A folding drone arm carries this part round its hinge pin; it must turn with the arm, yet slide up and down, and so hold the arm at both ends of its travel. From the hinge axis outward there is the 3 mm pin, then a tube in the glass-filled nylon arm, 7.7 mm in bore, with two slots along the arm's length, 2.45 mm wide and 11.2 mm across. Below sits a fixed steel cam, 7.6 mm in diameter, with two valleys 0.8 mm deep between 50° ramps. Above, a spring 6.6 mm across presses with 60 to 70 N. The detent torque reaches 0.4 N·m. The hinge is greased and has to last 2,000 foldings; 80,000 pieces a year are needed.

The steel partner and the 2,000 foldings ask for hard ramps, so this cam is pressed and sintered too. It has no undercut and leaves the press finished in shape.

Its underside has one ridge across the diameter, cut by the bore into two teeth. They are 0.8 mm high with 50° flanks, to match the valleys, and 0.7 mm wide at the tip. The body is 7.6 mm across and 2.5 mm high, which guides it in the 7.7 mm tube and gives the spring a flat seat.

Two keys in line with the teeth, 2.4 mm wide and 9.8 mm across, carry the torque into the arm. At 0.4 N·m each takes about 49 N on the 2.0 mm² that its rounded corners leave flat against the slot, or 24 MPa, which glass-filled nylon stands. They keep 0.05 mm of play in the slots, so the cam slides freely on its 3.1 mm bore.

CAD program (build123d, mm):

```python
"""Sliding cam."""

import functools
import math
from build123d import *

HINGE_PIN_D = 3
CAM_D = 7.6
CAM_KEY = (2.4, 4.9)
CAM_RISE, CAM_TIP, CAM_RAMP = 0.8, 0.7, 50
SLIDING_CAM_H = 2.5
SIDE = Plane.YZ
CUT, KEEP = Mode.SUBTRACT, Mode.INTERSECT


def tan(degrees):
    return math.tan(math.radians(degrees))


def flipped(outline, side=-1):
    return [(side * u, *rest) for u, *rest in outline]


def both(half):
    return [*half, *flipped(half)[::-1]]


def rect(width, height, radius=0.0, u=0.0, v=0.0):
    return [(u + a * width / 2, v + b * height / 2, radius) for a, b in ((1, -1), (1, 1), (-1, 1), (-1, -1))]


def sketch(outline, z=0.0, inset=0.0, at=Plane.XY):
    """The outline as a face at height z over a plane, moved inward by inset, with its corners rounded."""
    corners = [(Vector(c[0], c[1], z), c[2] if len(c) > 2 else 0) for c in outline]
    if sum(a.cross(b).Z for (a, _), (b, _) in zip(corners, corners[1:] + corners[:1])) < 0:
        corners.reverse()
    turns = []
    for k, (point, radius) in enumerate(corners):
        come, go = (point - corners[k - 1][0]).normalized(), (corners[(k + 1) % len(corners)][0] - point).normalized()
        point += Vector(-come.Y - go.Y, come.X + go.X) * (inset / (1 + come.dot(go)))
        turn = math.atan2(come.cross(go).Z, come.dot(go))
        if radius:
            radius = max(radius - inset * math.copysign(1, turn), 0.3)
            reach, bulge = radius * abs(math.tan(turn / 2)), radius / math.cos(turn / 2) - radius
            turns.append([point - come * reach, point + (go - come).normalized() * bulge, point + go * reach])
        else:
            turns.append([point])
    edges = []
    for this, following in zip(turns, turns[1:] + turns[:1]):
        edges += [Edge.make_three_point_arc(*this)] if len(this) > 1 else []
        edges += [Edge.make_line(this[-1], following[0])] if (this[-1] - following[0]).length > 1e-6 else []
    return at * Face(Wire(edges))


def tower(levels, inset=0.0, at=Plane.XY, mode=Mode.ADD):
    """Straight faces between outlines: levels of (z, outline) or (z, outline, its own inset)."""
    return loft([sketch(outline, z, inset + sum(more), at) for z, outline, *more in levels], ruled=True, mode=mode)


def pad(outline, z0, z1, draft=0.0, inset=0.0, at=Plane.XY, mode=Mode.ADD):
    """The outline raised from z0 to z1; it narrows by the draft on its way."""
    if draft:
        return tower([(z0, outline), (z1, outline, abs(z1 - z0) * tan(draft))], inset, at, mode)
    return extrude(sketch(outline, z0, inset, at), z1 - z0, dir=at.z_dir, mode=mode)


def bosses(spots, diameter, z0, z1, draft=0.0, at=Plane.XY, mode=Mode.ADD):
    """Round pads of that diameter at z0; they narrow by the draft on their way to z1."""
    way, length = (0, 0, math.copysign(1, z1 - z0)), abs(z1 - z0)
    cone = lambda place: Solid.make_cone(diameter / 2, diameter / 2 - length * tan(draft), length, place)
    pin = lambda place: Solid.make_cylinder(diameter / 2, length, place)
    add([at * (cone if draft else pin)(Plane((u, v, z0), z_dir=way)) for u, v in spots], mode=mode)


holes = functools.partial(bosses, mode=CUT)
CENTRE = [(0, 0)]


def cam_ridge(angle, mode):
    """Two teeth across a diameter, hanging from z = 0."""
    pad(both([(CAM_TIP / 2, -CAM_RISE), (CAM_TIP / 2 + CAM_RISE / tan(CAM_RAMP), 0)]), -CAM_D, CAM_D, at=SIDE.rotated((0, 0, angle)), mode=mode)


with BuildPart() as cam:
    cam_ridge(0, Mode.ADD)
    bosses(CENTRE, CAM_D, -CAM_RISE, 0, mode=KEEP)
    bosses(CENTRE, CAM_D, 0, SLIDING_CAM_H)
    pad(rect(2 * CAM_KEY[1], CAM_KEY[0], 0.4), 0, SLIDING_CAM_H)
    holes(CENTRE, HINGE_PIN_D + 0.1, -CAM_RISE, SLIDING_CAM_H)

result = cam.part
```
